- Expands the exhaust of a 240 N rocket engine in vacuum.
- Datum: the chamber's end seat, a ring 54 mm across with a 49.8 mm pilot standing 1.26 mm proud. The throat is 18 mm.
- The engine's axis leans 10 degrees. The seat's centre is 271 mm above the ground, and the bell must clear the ground by 80 mm.
- Toward the vehicle's middle, the edge of a metal shield lies 74.7 mm from the axis, 36 mm below the seat.
- Exhaust at up to 800 °C, containing ammonia.
- 7 g at launch. It is joined last, from inside, with a torch that needs a 60 degree opening.
- Sixteen a year.

A large, thin, round shell in small numbers suits spinning: one mandrel serves all sixteen. The sheet is 0.76 mm Inconel 625, annealed between stages, as hot ammonia would nitride stainless steel.

The mouth is 236 mm inside and the depth 156 mm, an area 172 times the throat's. On the leaning axis its lowest edge stays 96 mm above the ground. The wall opens steeply at first, in arcs of 4, 170 and 320 mm radius, and leaves the mouth 9 degrees from the axis. Beside the shield it still passes with about 3.6 mm to spare.

The blank is clamped by a smaller hole, which is then bored to 50 mm. That fits the pilot with 0.2 mm of play and leaves a 2 mm flat on the seat. The weld runs round the pilot from inside, where the mouth gives the torch about 73 degrees. The bell weighs about 0.64 kg, so the seam holds 44 N at 7 g.

The model, in CadQuery:

```python
"""Bell, drawn mouth up: z = 0 is the inner face of its flat, and the chamber's seat lies at z = -0.76."""

import math

import cadquery as cq

BELL_T, BELL_HOLE_D, BELL_FLAT_R, BELL_ARCS = 0.76, 50, 27, [(4, 32), (170, 34), (320, 15)]  # radius, turn


def arc_point(center, radius, heading):
    """The point of an arc where its tangent has the given heading, in degrees."""
    a = math.radians(heading)
    return center[0] + radius * math.sin(a), center[1] - radius * math.cos(a)


def bell_mandrel():
    """The mandrel's arcs, each as centre, radius, first and last heading."""
    arcs = []
    end, heading = (BELL_FLAT_R, 0), 0
    for radius, turn in BELL_ARCS:
        center = arc_point(end, -radius, heading)
        arcs.append((center, radius, heading, heading + turn))
        heading += turn
        end = arc_point(center, radius, heading)
    return arcs


def spun_section(arcs, thickness):
    """The wall of a spun piece, laid outside the mandrel's line."""
    section = cq.Workplane("XZ").moveTo(BELL_HOLE_D / 2, 0).lineTo(BELL_FLAT_R, 0)
    for center, radius, first, last in arcs:
        section = section.threePointArc(
            arc_point(center, radius, (first + last) / 2), arc_point(center, radius, last)
        )
    center, radius, _, last = arcs[-1]
    section = section.lineTo(*arc_point(center, radius + thickness, last))
    for center, radius, first, last in reversed(arcs):
        section = section.threePointArc(
            arc_point(center, radius + thickness, (first + last) / 2),
            arc_point(center, radius + thickness, first),
        )
    return section.lineTo(BELL_HOLE_D / 2, -thickness).close()


bell = spun_section(bell_mandrel(), BELL_T).revolve(360, (0, 0), (0, 1))

result = bell
```
